A short exhaust pipe of 304 stainless, 22 mm outside and weighing about 0.13 kg, must be held square against the silencer of a small petrol engine by one part. The silencer's flat face has a 19 mm outlet with an M6 thread 22 mm to each side of its centre, and the pipe leaves at right angles to that face. The joint gets hot, shakes with the engine and is splashed with salt water, it has to come apart with an ordinary 10 mm socket, and we make 500 a year.

The pipe is stainless, so the plate is 304 too: the two weld together cleanly and can be passivated as one piece. It is laser-cut from 3 mm sheet, twice the wall of a usual 1.5 mm pipe, and stays flat.

The outline is a rounded lozenge, 60 long and 34 wide. It puts metal only round the pipe and the two bolts. The middle hole is 22.2 mm, so the pipe slips in with 0.1 mm all round. In a plate only 3 mm thick it can still lean by about 3 degrees, so a jig clamps the plate flat and holds the pipe square to it for welding.

The bolt holes are 6.6 mm. Between each and the pipe's hole 7.6 mm of plate remains, and the ring above and below the pipe is 5.8 mm at its narrowest. With the bolts at 22 mm, a 10 mm socket still passes the pipe and its weld.

The model, in FreeCAD:

```python
"""Tail flange."""

import math

import FreeCAD as App
import Part
from FreeCAD import Vector

SIDES = (-1, 1)


def polar(length, angle, start):
    angle = math.radians(angle)
    return Vector(start[0] + length * math.cos(angle), 0, start[1] + length * math.sin(angle))


def heading(a, b):
    return math.degrees(math.atan2(b[1] - a[1], b[0] - a[0]))


CLEAR = {3: 3.4, 4: 4.5, 5: 5.5, 6: 6.6, 8: 9, 10: 11, 12: 12.5}
PLAY = 0.2
OUTLET_BOLT = 22
PIPE_D = 22
PIPE_FLANGE_T = 3


def band(*circles):
    """The outline of a band laid anticlockwise round circles (u, v, radius); a negative radius is a hollow."""
    pairs = list(zip(circles, circles[1:] + circles[:1]))
    outs = [heading(a, b) - math.degrees(math.acos((a[2] - b[2]) / math.dist(a[:2], b[:2]))) for a, b in pairs]
    edges = []
    for (a, b), before, out in zip(pairs, outs[-1:] + outs[:-1], outs):
        sweep = (out - before) % 360 - 360 * (a[2] < 0)
        edges.append(Part.Arc(*[polar(a[2], before + sweep * k / 2, a) for k in range(3)]).toShape())
        edges.append(Part.LineSegment(polar(a[2], out, a), polar(b[2], out, b)).toShape())
    return Part.Face(Part.Wire(edges))


def holes(d, *spots):
    return [Part.makeCylinder(d / 2, PIPE_FLANGE_T, Vector(u, 0, v), Vector(0, -1, 0)) for u, v in spots]


ears = [(e * OUTLET_BOLT, 0) for e in SIDES]
flange = band((*ears[0], 8), (0, -1, 16), (*ears[1], 8), (0, 1, 16)).extrude(Vector(0, -PIPE_FLANGE_T, 0))
for hole in holes(PIPE_D + PLAY, (0, 0)) + holes(CLEAR[6], *ears):
    flange = flange.cut(hole)

result = flange
Part.show(result)
```
